- Job: keep paint from creeping out along the moving needle of a spray gun.
- Needle: polished stainless steel, Ø3, sliding 3 mm at every pull of the trigger.
- Pocket: Ø5, 4 mm deep, closed in front by a 118° cone that runs down to a Ø3.2 hole.
- Behind: a nut with a flat Ø4.85 nose and Ø3.2 bore. It needs 1.5 mm of the pocket for guidance and is tightened again as the seal wears.
- The spring that shuts the needle gives only 9 N, so drag must stay well below that.
- Paint and strong thinners at up to 3.5 bar, proof 5.25 bar.
- 20,000 a year, plus spares.

Strong thinners rule out rubber, and a 9 N closing spring rules out a seal that grips hard. PTFE answers both: it resists the solvents and slides easily on steel. It is turned from rod.

The ring is 5 mm outside, to fill the pocket, and has a 3 mm bore, so it starts with no clearance on the needle. Its straight part is 2.5 mm long, which leaves the 1.5 mm that the nut's nose needs.

The front end tapers from 5 to 3.2 mm over 0.54 mm, matching the pocket's 118° cone. When the nut pushes, the cone forces the PTFE inward onto the needle. A square-ended ring would first have to flow into that cone before it sealed there. As the bore wears, another part-turn of the nut closes it again.

The model, in CadQuery:

```python
"""Packing."""

import cadquery as cq

point = 0.3
needle_d = 3
pocket_d = 5
packing_l = 2.5

gland_bore = needle_d + 0.2
cone_l = point * (pocket_d - gland_bore)
packing_outside = [(pocket_d, 0), (pocket_d, packing_l), (gland_bore, packing_l + cone_l)]  # the pocket's cone presses it onto the needle
inside = [(needle_d, 0), (needle_d, packing_l + cone_l)]

result = (
    cq.Workplane("XZ")
    .polyline([(d / 2, z) for d, z in packing_outside + inside[::-1]])
    .close()
    .revolve(360, (0, 0, 0), (0, 1, 0))
)
```
